- Purpose: the wearing face under the cam of a hand latch, which holds a drone's folding arm open.
- Datum: the swing bolt's axis. The bolt is 6 mm thick, runs square through the pad's plane and swings in from the outer side each time the latch is shut.
- Seat: two flat cast aluminium lands, one on each side of the bolt, from 4 to 11 mm off its axis. They reach about 7 mm outward. Blind holes up to 6 mm deep are allowed in them.
- Inward, the arm's sleeve begins 14 mm from the bolt.
- Cam: painted aluminium, 10.5 mm radius, 24 mm wide, slotted 7.8 mm for the bolt. Its working face is 3 mm above the lands.
- Load: 0.9 kN, held for hours, with sliding at each opening and closing.
- The bolt must not roll inward under the cam.
- Grit, spray, washing.
- 8,000 a year; worn ones are replaced in a workshop.

Aluminium sliding on aluminium under 0.9 kN would gall, and the casting behind is costly to replace. A separate moulded plate in PA6-GF30 takes the wear in the casting's place; the glass helps it hold its thickness under a standing load. The glass also scours the cam's paint and the soft aluminium under it, so the cam's wear is to be tested too.

- The plate fills the 3 mm between lands and cam, and is 24 mm wide like the cam. The cam bears on 24 - 7.8 = 16.2 mm, so the line load is 56 N/mm. Creep under that load is to be tested.
- A notch opens outward, from 6.2 mm at the bolt to 7.7 mm at the edge. The bolt swings in freely, and the round end of the notch stops it from rolling inward.
- Two pegs, 3.1 mm thick and 5 mm long, press into 3 mm holes in the lands. They hold the plate while the latch is open, and a worn one can be prised off without touching a screw.

CAD program (CadQuery, mm):

```python
"""Cam pad. The swing bolt's axis runs along x at y = -38, z = 0; outward is -y, and the lands lie at x = 51."""

import cadquery as cq

SEAT_A = 54
LATCH_B = -38
LEVER_W = 24
CAM_PAD_T, CAM_PEGS, CAM_PEG = 3, [(-33, -7.5), (-33, 7.5)], (3, 5)

land = cq.Workplane("YZ", origin=(SEAT_A - CAM_PAD_T, 0, 0))

# Plate with rounded corners
seat = (
    land.center((-43 - 30.2) / 2, 0)
    .rect(43 - 30.2, LEVER_W)
    .extrude(CAM_PAD_T)
    .edges("|X")
    .fillet(1)
)

# Flared slot for the swing bolt, open outward
slot = (
    land.moveTo(-44, 4)
    .lineTo(LATCH_B, 3.1)
    .threePointArc((LATCH_B + 3.1, 0), (LATCH_B, -3.1))
    .lineTo(-44, -4)
    .close()
    .extrude(CAM_PAD_T)
)

# Pegs behind the plate
pegs = land.pushPoints(CAM_PEGS).circle((CAM_PEG[0] + 0.1) / 2).extrude(-CAM_PEG[1])

result = seat.cut(slot).union(pegs)
```
